Inside a robot's wrist, two equal bevel gears turn the last drive through 90°. Design the one on the tool side. Datum is the point where the two axes cross.

Its mate has 14 straight teeth, module 2.5 at the large end, 6 mm wide, 20° pressure angle. At the large end they stand 2 mm above the pitch cone, and the gaps between them go 2.5 mm below it. Your gear fits into the hollow input shaft of a reducer: a 12 mm bore from 21 to 45 mm from the datum, with a 4 mm keyway. An M5 screw can come through the bore's end from the tool side. Leave about 0.5 mm for a shim in front of the bore, to set the mesh. The housing round the gear is 46 mm in bore.

Torque peaks at 11.4 N m, reversing, at up to 2,430 rpm, in grease. The shop can't cut spiral teeth. 1,500 a year.

A 1:1 pair at 90° fixes 14 teeth on a 45° cone, 35 mm in pitch diameter. At the middle of their width the teeth carry 11.4 / 0.0154 = 740 N. I use 16MnCr5, turned from bar, with straight stub teeth milled gap by gap, then case-hardened. The head is about 38 mm across and clears the 46 mm housing.

Gear and shank are one piece, because a 12 mm bore leaves no room for a separate hub. The shank is ground to 12.02 mm and pressed in, so friction takes the reversing torque without play. A 4 mm key, 20 mm long, only backs it up.

The back face lies 20.5 mm from the datum, which leaves 0.5 mm for the shim. The shank ends at 44 mm, 1 mm short of the bore's floor, so the gear seats on the shim and not on its end. An M5 thread in the end lets the screw hold it there.

The model, in CadQuery:

```python
"""J6 mitre."""

from math import acos, atan2, cos, hypot, pi, radians, sin, tan
import cadquery as cq

LEAD_IN = 0.5
TIGHT = 0.02
KEY_SINK = 2.5
PRESSURE_ANGLE = 20
BEVEL_BACKLASH = 0.06
BEVEL_MODULE, BEVEL_ADDENDUM, BEVEL_DEDENDUM, BEVEL_FILLET = 2.5, 2, 2.5, 0.75
TEETH, MATE, FACE = 14, 14, 6
MITRE_KEY, KEY_WIDTH = 20, 4
TAP, TAP_DRILL, TAP_PITCH, TAP_DEPTH = 5, 4.2, 0.8, 10

# Half angle and length of the pitch cone. Its apex is the origin, and the gear lies below.
ANGLE = atan2(TEETH, MATE)
HEEL = BEVEL_MODULE * hypot(TEETH, MATE) / 2
TOE = HEEL - FACE


def half_gap(module, pitch_radius, radius, backlash):
    """Half the angle between two involute teeth at that radius, in radians."""
    involute = lambda angle: tan(angle) - angle
    pressure = radians(PRESSURE_ANGLE)
    return (pi * module / 2 + backlash) / (2 * pitch_radius) - involute(pressure) + involute(acos(min(1, pitch_radius * cos(pressure) / radius)))


def on_cone(along, above):
    return along * sin(ANGLE) + above * cos(ANGLE), above * sin(ANGLE) - along * cos(ANGLE)


FILLET_HEIGHT = BEVEL_FILLET * cos(ANGLE - BEVEL_DEDENDUM / HEEL)


def gap_flank(along, part):
    """A point (aside, above the pitch cone) of a gap's flank: part 0 at the root fillet, 1 clear of the tip."""
    scale, pitch = along / HEEL, along * tan(ANGLE)
    low = pitch - BEVEL_DEDENDUM * scale + FILLET_HEIGHT
    radius = low + (pitch + (BEVEL_ADDENDUM + 0.4) * scale - low) * part
    half = half_gap(BEVEL_MODULE * scale, pitch, radius, BEVEL_BACKLASH)
    return radius * sin(half), radius * cos(half) - pitch


def gap_section(along):
    flank = [gap_flank(along, k / 4) for k in range(5)]
    corner = [(flank[0][0] - BEVEL_FILLET * (1 - cos(a)), flank[0][1] - FILLET_HEIGHT * sin(a)) for a in (pi / 4, pi / 2)]
    left_flank = [(-v, w) for v, w in reversed(flank)]
    left_corner = [(-v, w) for v, w in corner]
    radius, z = on_cone(along, 0)
    plane = cq.Plane(origin=(radius, 0, z), xDir=(0, 1, 0), normal=(sin(ANGLE), 0, -cos(ANGLE)))
    return (
        cq.Workplane(plane)
        .moveTo(*left_flank[0])
        .spline(left_flank[1:], includeCurrent=True)
        .threePointArc(*left_corner)
        .lineTo(*corner[1])
        .threePointArc(corner[0], flank[0])
        .spline(flank[1:], includeCurrent=True)
        .close()
        .val()
    )


MITRE_BACK, MITRE_SHANK, MITRE_TAIL, MITRE_KEY_AT = -20.5, 12, -44, -32.5
MITRE_SEAT = MITRE_SHANK + 0.02

# The blank's corners round the teeth: heel root, heel tip, toe tip
heel_root = on_cone(HEEL, -BEVEL_DEDENDUM - 0.5)
heel_tip = on_cone(HEEL, BEVEL_ADDENDUM)
toe_tip = on_cone(TOE, BEVEL_ADDENDUM * TOE / HEEL)

MITRE_SECTION = [
    (0, MITRE_TAIL),
    (MITRE_SEAT / 2 - LEAD_IN, MITRE_TAIL),
    (MITRE_SEAT / 2, MITRE_TAIL + LEAD_IN),
    (MITRE_SEAT / 2, MITRE_BACK),
    (15, MITRE_BACK),
    heel_root,
    heel_tip,
    toe_tip,
    (0, toe_tip[1]),
]
bevel = cq.Workplane("XZ").polyline(MITRE_SECTION).close().revolve(360, (0, 0, 0), (0, 1, 0))

# Tooth gaps
gap = cq.Workplane(obj=cq.Solid.makeLoft([gap_section(along) for along in (TOE - 3.5, HEEL + 1)], True))
for k in range(TEETH):
    bevel = bevel.cut(gap.rotate((0, 0, 0), (0, 0, 1), 360 / TEETH * k))

# Key seat
key_seat = (
    cq.Workplane("YZ", origin=(MITRE_SHANK / 2 - KEY_SINK, 0, MITRE_KEY_AT))
    .slot2D(MITRE_KEY - TIGHT, KEY_WIDTH - TIGHT, 90)
    .extrude(KEY_SINK + 0.2)
)
bevel = bevel.cut(key_seat)

# Tapped hole in the tail
core = TAP_DRILL / 2
thread_end = MITRE_TAIL + TAP_DEPTH
drill_end = thread_end + 3 * TAP_PITCH
tapped_hole = (
    cq.Workplane("XZ")
    .polyline([
        (0, MITRE_TAIL - 1.5),
        (TAP / 2, MITRE_TAIL - 1.5),
        (TAP / 2, thread_end),
        (core, thread_end),
        (core, drill_end),
        (0, drill_end + 0.6 * core),
    ])
    .close()
    .revolve(360, (0, 0, 0), (0, 1, 0))
)
result = bevel.cut(tapped_hole)
```
